Design the first reduction gear for the three greased gearboxes of a robot vacuum, two for its wheels and one for its main roller; 300,000 a year. It turns on a fixed 2 mm steel pin. Heights count from the back of the case: the pin's 4.6 mm boss ends at 5 and the cover starts at 14. A nylon motor pinion (module 0.5, 12 teeth, profile shift +0.3, height 3.2 to 7.8) runs 14.5 mm away at up to 12,000 rpm. The gear drives a nylon wheel of module 0.7 and shift -0.3, at height 8.2 to 13: 46 teeth at 20.3 mm in the wheel boxes, 28 teeth at 14 mm in the roller's. Below that 28-tooth wheel its hub leaves a radius of 12 mm free. The worst load is a jammed roller, with 14 N on the driven teeth.

The centre distances fix the teeth: 46 of module 0.5 to the motor and 12 of module 0.7 to the next wheel. One compound gear then serves all three boxes. Acetal runs well against nylon and on a steel pin, and moulding makes both rows in one shot.

The large row is 3.4 mm wide with a shift of -0.3, so its tips reach 11.85 mm and pass the neighbouring hub. The small row has a shift of +0.3, which thickens its roots. At 14 N over 4.8 mm of face, with a form factor of 0.3, they see about 14 MPa.

The underside is sunk 1.4 mm over an 18.4 mm circle. This leaves a 2 mm web, and the gate's stub stays clear of teeth and thrust faces. A 5.4 mm hub face runs 0.2 mm above the pin's boss, and the top ends 0.2 mm under the cover. The bore is 2.12 mm, with a lead-in at the underside, where the gear goes onto its pin.

CAD program (CadQuery, mm):

```python
"""First gear."""

import math
import cadquery as cq

SHIFT, BACKLASH = 0.3, 0.15  # in modules
STAGE_1 = (0.5, 12, 46)
STAGE_2 = (0.7, 12, 46)
CASE_H = 14
GEAR_PIN = 2
PIN_SEAT = 5


def polar(radius, degrees):
    return (radius * math.cos(math.radians(degrees)), radius * math.sin(math.radians(degrees)))


def teeth(module, count, shift, start, end, gap_first=False):
    """An involute gear of 20 degrees, with a tooth or a gap on +x."""
    angle = math.radians(20)
    pitch = module * count / 2
    base, tip, root = pitch * math.cos(angle), pitch + module * (1 + shift), pitch - module * (1.25 - shift)

    def involute(a):
        return math.tan(a) - a

    def half(r):
        return math.degrees(
            (math.pi / 2 + 2 * shift * math.tan(angle) - BACKLASH / 2) / count
            + involute(angle)
            - involute(math.acos(min(base / r, 1)))
        )

    radii = [base + (tip - base) * (k / 4) ** 1.5 for k in range(5)]
    step = 360 / count
    first = gap_first / 2 * step
    outline = cq.Workplane("XY", origin=(0, 0, start)).moveTo(*polar(root, first - half(base)))
    for k in range(count):
        at = first + k * step
        outline = (
            outline.lineTo(*polar(base, at - half(base)))
            .spline([polar(r, at - half(r)) for r in radii[1:]], includeCurrent=True)
            .threePointArc(polar(tip, at), polar(tip, at + half(tip)))
            .spline([polar(r, at + half(r)) for r in radii[-2::-1]], includeCurrent=True)
            .lineTo(*polar(root, at + half(base)))
            .threePointArc(polar(root, at + step / 2), polar(root, at + step - half(base)))
        )
    return outline.close().extrude(end - start)


wheel = teeth(STAGE_1[0], STAGE_1[2], -SHIFT, 4, 7.4, gap_first=True)
pinion = teeth(STAGE_2[0], STAGE_2[1], SHIFT, 7.4, CASE_H - 0.2)
recess = cq.Workplane("XY", origin=(0, 0, 4)).circle(18.4 / 2).extrude(5.4 - 4)
boss = cq.Workplane("XY", origin=(0, 0, PIN_SEAT + 0.2)).circle(5.4 / 2).extrude(5.4 - (PIN_SEAT + 0.2))

# Straight hole for the pin, with a lead-in.
bore_r, mouth, lead_in = (GEAR_PIN + 0.12) / 2, PIN_SEAT + 0.2, 0.3
bore = (
    cq.Workplane("XZ")
    .polyline([(0, mouth), (bore_r + lead_in, mouth), (bore_r, mouth + lead_in), (bore_r, CASE_H), (0, CASE_H)])
    .close()
    .revolve(360, (0, 0, 0), (0, 1, 0))
)

result = wheel.union(pinion).cut(recess).union(boss).cut(bore)
```
